This is the arm tube between the rear right hinge and its motor on a spraying quadcopter.

Measure from the hinge's joint face, along the arm. The inner socket runs from 6 to 58 mm and the outer one from 360 to 402 mm; both are bored 28.1 mm, with a shoulder at the far end. The joints are bonded. Each is also secured by two opposed M4 screws that reach into the tube, at 15 and 380 mm. The inner pair lies level. The outer pair is turned -7° about the arm's outward axis, because the motor is tilted.

The rotor sits at 480 mm and lifts up to 118 N. A cable bundle 9.5 mm thick passes through, with 42 mm of spare length stored as a wave. The cost target is tight, and a few tens of grams matter less than price. 20,000 a year.

Bending at the inner socket's mouth sets the section: 118 N × (480 - 58) mm = 49.8 N m. A 28 mm tube with a 1.5 mm wall has a modulus of 786 mm³, so it sees 63 MPa. 6061-T6 yields at about 276 MPa. The motor rises about 4 mm at full thrust from bending of the tube.

Carbon composite would save about 50 g, but the brief puts price first, so this is drawn aluminium tube, sawn to 396 mm to meet both shoulders. The outside leaves 0.1 mm on diameter for the bond. The 25 mm bore gives the cables room for their wave of slack.

Two 4.2 mm cross holes clear the M4 screws. They go through the sides, near the neutral axis for lift, and lie inside the sockets. The outer hole is drilled at -7° to the inner one, which makes this tube handed. Anodising protects it from the spray.

The part in build123d (millimetres):

```python
"""Rear right tube."""

import math
from collections import namedtuple
from build123d import *

ARM = 480
TWIST = 7
TUBE_D, TUBE_WALL, TUBE_START, TUBE_END = 28, 1.5, 6, 402
PITCH = {2.5: 0.45, 3: 0.5, 4: 0.7, 5: 0.8, 6: 1, 12: 1.5}
ROOT_PIN, POD_PIN = 15, -100
ADD = Mode.ADD
CUT = Mode.SUBTRACT


def tan(degrees):
    return math.tan(math.radians(degrees))


def at(place, x=0, y=0, z=0):
    return [round(v, 4) for v in (place * Pos(x, y, z)).position]


def way(place, x=0, y=0, z=0):
    return [round(v, 7) for v in (place * Pos(x, y, z)).position - place.position]


def outline(points, radius=0):
    with BuildSketch() as sketch:
        Polygon(*points, align=None)
        if radius:
            fillet(sketch.vertices(), radius)
    return sketch.sketch


def posts(spots, diameter, start, end, draft=0, mode=ADD, plane=Plane.XY):
    """Round bosses or cored holes between two levels of a plane, narrowing by the draft."""
    radius, length = diameter / 2, abs(end - start)
    feet = [Plane(plane.from_local_coords((x, y, start)), z_dir=plane.z_dir * (end - start)) for x, y in spots]
    add([Solid.make_cone(radius, radius - length * tan(draft), length, foot) if draft else Solid.make_cylinder(radius, length, foot) for foot in feet], mode=mode)


def post(diameter, start, end, draft=0, mode=ADD, plane=Plane.XY):
    posts([(0, 0)], diameter, start, end, draft, mode, plane)


Drilled = namedtuple("Drilled", "at along d depth thread flat reamed sink", defaults=(0, False, False, 0))  # thread: tapped depth; flat: flat-bottomed; sink: chamfer at its mouth


def hole_on(place, spot, along, *sizes, **kind):
    return Drilled(at(place, *spot), way(place, *along), *sizes, **kind)


def core_size(hole):
    return round(hole.d - PITCH[hole.d], 2) if hole.thread else hole.d


def drill(holes):
    tools = []
    for hole in holes:
        r = core_size(hole) / 2
        mouth = [(hole.d / 2, 0), (hole.d / 2, hole.thread), (r, hole.thread)] if hole.thread else [(r + hole.sink, 0), (r, hole.sink)] if hole.sink else [(r, 0)]
        profile = outline([(0, 0), *mouth, (r, hole.depth), (0, hole.depth + (0 if hole.flat else r / tan(59)))])
        tools.append(Plane(hole.at, z_dir=hole.along) * Solid.revolve(Plane.XZ * profile.face(), 360, Axis.Z))
    add(tools, mode=CUT)


def tube_holes(twist):
    return [hole_on(place, (0, TUBE_D / 2, 0), (0, -1, 0), 4.2, TUBE_D + 1) for place in (Pos(ROOT_PIN, 0, 0), Pos(ARM + POD_PIN, 0, 0) * Rot(twist, 0, 0))]


twist = -TWIST

with BuildPart() as part:
    post(TUBE_D, TUBE_START, TUBE_END, plane=Plane.YZ)
    post(TUBE_D - 2 * TUBE_WALL, TUBE_START, TUBE_END, mode=CUT, plane=Plane.YZ)
    drill(tube_holes(twist))

result = part.part
```
